- Shows a drone battery's charge: it carries the light of four small lamps to the battery's rear face.
- Datum: the flat inner face of the battery's end cap, at the middle of the row; outward is positive.
- Four diamond-shaped holes pass through the cap at 5.9 mm pitch. Each side is 1.8 mm, and the wall there is 1.5 to 1.9 mm thick.
- The lamps sit on a board whose face is at -4 mm, in line with the holes. Keep 1 mm free above the board for them.
- The flat face is 24 mm long and reaches 2.6 mm below the row. A button's flange begins 6.5 mm above the row.
- Each lamp should light its whole diamond evenly.
- No load; dry, 0 to 40 °C. One per battery, 20,000 a year.

Four separate inserts of under 2 mm would be awkward to handle, so I join them with a bar and mould them as one piece. Diffusing polycarbonate spreads each lamp's light over its diamond.

The bar is 22 x 3.8 mm and 1.2 mm thick. It lies against the cap's flat inner face, where it is glued, and stays clear of the button. Four diamonds with 1.7 mm sides fit the holes with 0.05 mm a side and are 1.9 mm long, so they end flush with the outside or up to 0.4 mm proud of it.

On the back, a 2 mm round peg reaches toward each lamp and stops 1.2 mm above the board. That brings the guide close to its own lamp, so less light strays to the next diamond.

The model, in CadQuery:

```python
"""Light guide. The brief's datum lies at x = 0, y = -75.4, z = 36.2, and outward is -y."""

import math
import cadquery as cq

LED_Z = 36.2
LED_PITCH = 5.9
LED_SIDE = 1.8
GUIDE_HALF = 11

LED_XS = [(k - 1.5) * LED_PITCH for k in range(4)]
PANEL_Y = -75.4  # the flat inner face behind the button and the lamps

places = [(x, 0) for x in LED_XS]

plate = (
    cq.Workplane("XZ", origin=(0, PANEL_Y, LED_Z))
    .rect(2 * GUIDE_HALF, 2 * 1.9)
    .extrude(-1.2)
    .edges("|Y")
    .fillet(0.6)
)

diamonds = (
    cq.Workplane("XZ", origin=(0, PANEL_Y, LED_Z))
    .pushPoints(places)
    .polygon(4, (LED_SIDE - 0.1) * math.sqrt(2))
    .extrude(77.3 + PANEL_Y)
    .edges("|Y")
    .fillet(0.3)
)

posts = (
    cq.Workplane("XZ", origin=(0, PANEL_Y + 1.2, LED_Z))
    .pushPoints(places)
    .circle(2 / 2)
    .extrude(-1.6)
)

result = plate.union(diamonds).union(posts)
```
